- Fills the space between the inner boom tube and one of two nose plates that carry a glazing robot's head.
- Datum: the tube's front end and its centre line.
- The tube's flank is 40 mm from the middle, flat for about 50 mm of height, with bends above and below.
- The nose plate's inner face must be 48 mm from the middle, because a cylinder with a barrel 92 mm across and an eye 94 mm wide lies between the two plates.
- The nose plate is welded on through a slot in it, 11 to 61 mm from the tube's end, and down its rear edge, 78 to 81 mm from the end.
- Drawn in, the next tube's mouth stands 95 mm from the end.
- Each side carries about 2.6 kNm and 3 kN from a 600 kg pane.
- 240 a year.

The gap is 48 - 40 = 8 mm, so the packer is 8 mm S355 plate, laser-cut to a plain rectangle. It sets the nose plates 96 mm apart, which leaves 2 mm on each side of the cylinder's barrel and 1 mm beside its eye.

Its height of 48 mm nearly fills the tube's flat flank. The seams along top and bottom are plain fillets: they start on the flat, about 1 mm short of the bends, and run out onto them.

The length is 90 mm. That reaches past the nose plate's rear edge by about 9 to 12 mm, which gives that plate's rear seam something to land on. It still ends 5 mm short of the next tube's mouth when the boom is drawn in.

The packer goes onto the tube first, while its top, bottom and rear edges are open to the torch. The nose plate follows.

The model, in build123d:

```python
"""Nose packer. Welded to the tube first, along its top, bottom and rear; it stands out behind the nose plate as the land of that plate's rear seam.
x runs to the rear and y up; the tube's front end is at x = -1245, and its centre line at y = 176."""

import math
from build123d import *

TUBE_V = 176
INNER_U = (-1245, 200)
PACKER_T, PACKER_L, PACKER_H = 8, 90, 48  # sets the nose plates wide enough for the tilt cylinder


def run(corners, closed=False):
    """The edges of a line through corners (x, y) or (x, y, radius)."""
    points, bends = [Vector(*c[:2]) for c in corners], []
    for k, corner in enumerate(corners):
        here = points[k]
        if len(corner) < 3 or not corner[2]:
            bends.append((here, here))
            continue
        back, on = (points[k - 1] - here).normalized(), (points[(k + 1) % len(points)] - here).normalized()
        reach = corner[2] / math.tan(math.radians(back.get_angle(on)) / 2)
        bends.append((here + back * reach, here + on * reach))
    edges = []
    for k, (a, b) in enumerate(bends):
        edges += [Edge.make_tangent_arc(a, points[k] - a, b)] if (b - a).length > 1e-6 else []
        edges += [Edge.make_line(b, bends[(k + 1) % len(bends)][0])] if closed or k < len(bends) - 1 else []
    return edges


def outline(corners):
    face = Face(Wire(run(corners, closed=True)))
    return face if face.normal_at().Z > 0 else -face


def oblong(x0, y0, x1, y1, r=0):
    return outline([(x0, y0, r), (x1, y0, r), (x1, y1, r), (x0, y1, r)])


shape = oblong(INNER_U[0], TUBE_V - PACKER_H / 2, INNER_U[0] + PACKER_L, TUBE_V + PACKER_H / 2)
t = PACKER_T
holes = ()
windows = ()

with BuildPart() as piece:
    with BuildSketch():
        add(shape)
        for x, y, d in holes:
            with Locations((x, y)):
                Circle(d / 2, mode=Mode.SUBTRACT)
        for window in windows:
            add(window, mode=Mode.SUBTRACT)
    extrude(amount=t)

result = piece.part
```
